The nose of a plier-style blind riveter stands square on the front of its frame, 2 mm S355 sheet, and never comes off. Measure forwards from the frame's front face, along the nose axis.

- The frame has a 15.6 mm hole on the axis.
- A hardened sleeve, 14 mm across, slides through that hole into the nose. Its front end travels between 31 and 39 mm and must stop at 39 mm. There, its rear, hung on a pin 60 mm behind its front end, lies 0.9 mm off the axis.
- Interchangeable tips screw in from the front: thread M7 x 0.75, shoulder 10 mm across flats, seated at 45 mm. The thread reaches 5.5 mm behind the shoulder, and a 5.4 mm tail up to 9.5 mm.
- Setting a rivet pushes the tip towards the frame with 4,670 N.

Damp workshops. 100,000 a year.

The load presses the nose onto the frame, so a weld over the whole end of the tube suits it. With a 19.5 mm outside and a 15.6 mm bore the ring is 107 mm², and 4,670 N gives 43 MPa. C10C welds well and extrudes cold; the hollow, 39 mm deep, is 2.5 bores, which a punch can reach. The weld leaves a 0.8 mm blend round the root. Bare C10C rusts in damp workshops, so the nose is painted with the frame after welding; its bore and thread are kept free of paint and oiled.

The bore has two sizes because the sleeve rocks. With its pin 0.9 mm low, the sleeve is about 0.6 mm off the axis where it passes the frame. A 14.5 mm bore would leave only 0.25 mm a side there. So the close 14.5 mm guide is just the front 11 mm, and 15.6 mm behind it leaves 0.8 mm a side.

The floor fills the 6 mm between the sleeve's stop and the tip's shoulder and takes all of the tip's thread. Outside, the front end tapers to about 12 mm, just over the tip's hexagon.

CAD program (CadQuery, mm):

```python
"""Nose tube. As welded: the whole wall is fused to the frame."""

import cadquery as cq

THREAD_D = 7
NOSE_D, NOSE_L, NOSE_TIP_D, NOSE_TIP_L = 19.5, 45, 12, 5
NOSE_FLOOR, NOSE_BORE, GUIDE_D, GUIDE_L = 6, 15.6, 14.5, 11
UPSET = 0.8  # the blend that the weld leaves round the root


def outline(corners):
    """A face through corners (u, v), or (u, v, radius) where they are rounded."""
    points = [c[:2] for c in corners]
    face = cq.Sketch().polygon(points + points[:1])
    for u, v, radius in (c for c in corners if len(c) == 3):
        face = face.reset().vertices(cq.selectors.NearestToPointSelector((u, v, 0))).fillet(radius)
    return face.reset()


def turned(profile):
    """A solid about z from corners (radius, z)."""
    return cq.Workplane("XZ").placeSketch(outline(profile)).revolve(360, (0, 0, 0), (0, 1, 0))


def nose_profile(root):
    """From the tip round the outside, over the root and along the bore; z = 0 is the frame's front face, and forwards is -z."""
    floor = NOSE_FLOOR - NOSE_L
    return [(0, -NOSE_L), (NOSE_TIP_D / 2, -NOSE_L, 1), (NOSE_D / 2, NOSE_TIP_L - NOSE_L, 4), *root,
            (NOSE_BORE / 2, floor + GUIDE_L + 2), (GUIDE_D / 2, floor + GUIDE_L), (GUIDE_D / 2, floor, 0.3), (0, floor)]


tube = (
    turned(nose_profile([(NOSE_D / 2, -UPSET - 0.2, 1.5), (NOSE_D / 2 + UPSET, -0.2), (NOSE_D / 2 + UPSET, 0), (NOSE_BORE / 2, 0)]))
    .faces("<Z").workplane()
    .hole(THREAD_D)
)

result = tube
```
